- Job: hold together the two facing channels that form a rover's box spine. Four joints share the work, two on each side.
- Datum: the point on the seam at the middle of the joint, on the wall's inner face.
- Channel walls: 2.29 mm thick, with 3.6 mm holes at 13.47 mm either way along the seam and 5.58 mm above and below it.
- The frame's screws are 6-32 UNC; the length for this joint is 6.35 mm.
- Access: only from outside once the upper channel is on.
- Room: a printed electronics case stands 6 mm inside the wall. At the front right joint the head of one of its 2.2 mm screws, 4.2 mm across, stands 1.8 mm out toward the wall, 10 mm along the seam from the datum and 4.2 mm above it.
- Load: a suspension spring pushes the upper channel away from the lower one with up to 34 N near each joint. Hard landings add blows.
- Indoors and dry outdoors. 1,200 a year.

Nobody can hold a nut inside a closed spine, so the plate itself carries the threads. It is a flat 6061 piece, laser-cut, then drilled and tapped 6-32 in a jig so that all four holes match the channels.

Thickness is 4 mm. That gives five turns of thread, uses the 4.06 mm of screw left beyond the wall, and leaves 2 mm to the electronics case. At the front right joint the case's raised screw head would take 1.8 mm of that, and the 0.2 mm left is less than a printed case can be trusted to keep. The plate can't be notched for the head, which lies partly over one of the tapped holes. So the case's designer is asked to fit a 2.2 × 13 mm countersunk screw there before the rover is put together, sunk flush in a 90° countersink 4.4 mm wide. With that screw the full 2 mm stays free. The model doesn't have this countersunk screw yet. Two screws hold each channel, so a straight pull of 34 N puts 34 / 2 = 17 N on each. One wheel alone at its bump stop also tilts the upper channel and can about double that, which is still little for a 6-32 screw.

The outline is 35 × 21 mm with 3 mm corners. It leaves 3.2 mm of metal between each hole and the nearest long edge. A 14 mm window in the middle stays 5.8 mm clear of the holes.

CAD program (build123d, mm):

```python
"""Joining plate."""

import math
from build123d import *

SCREW_D = 3.5
CHANNEL_W = 38.1
LARGE_PATTERN = 38.1
LARGE_STEP = LARGE_PATTERN / 2 * math.sin(math.radians(45))
PLATE_T, PLATE_CORNER = 4, 3
JOINING_L, JOINING_W, JOINING_WINDOW = 35, 21, 14
SEAM_STEP = CHANNEL_W / 2 - LARGE_STEP
JOINING_HOLES = [(a * LARGE_STEP, b * SEAM_STEP) for b in (-1, 1) for a in (-1, 1)]

with BuildPart() as plate:
    with BuildSketch():
        RectangleRounded(JOINING_L, JOINING_W, PLATE_CORNER)
        Circle(JOINING_WINDOW / 2, mode=Mode.SUBTRACT)
    extrude(amount=PLATE_T)
    with Locations(JOINING_HOLES):
        Hole(SCREW_D / 2)

result = plate.part
```
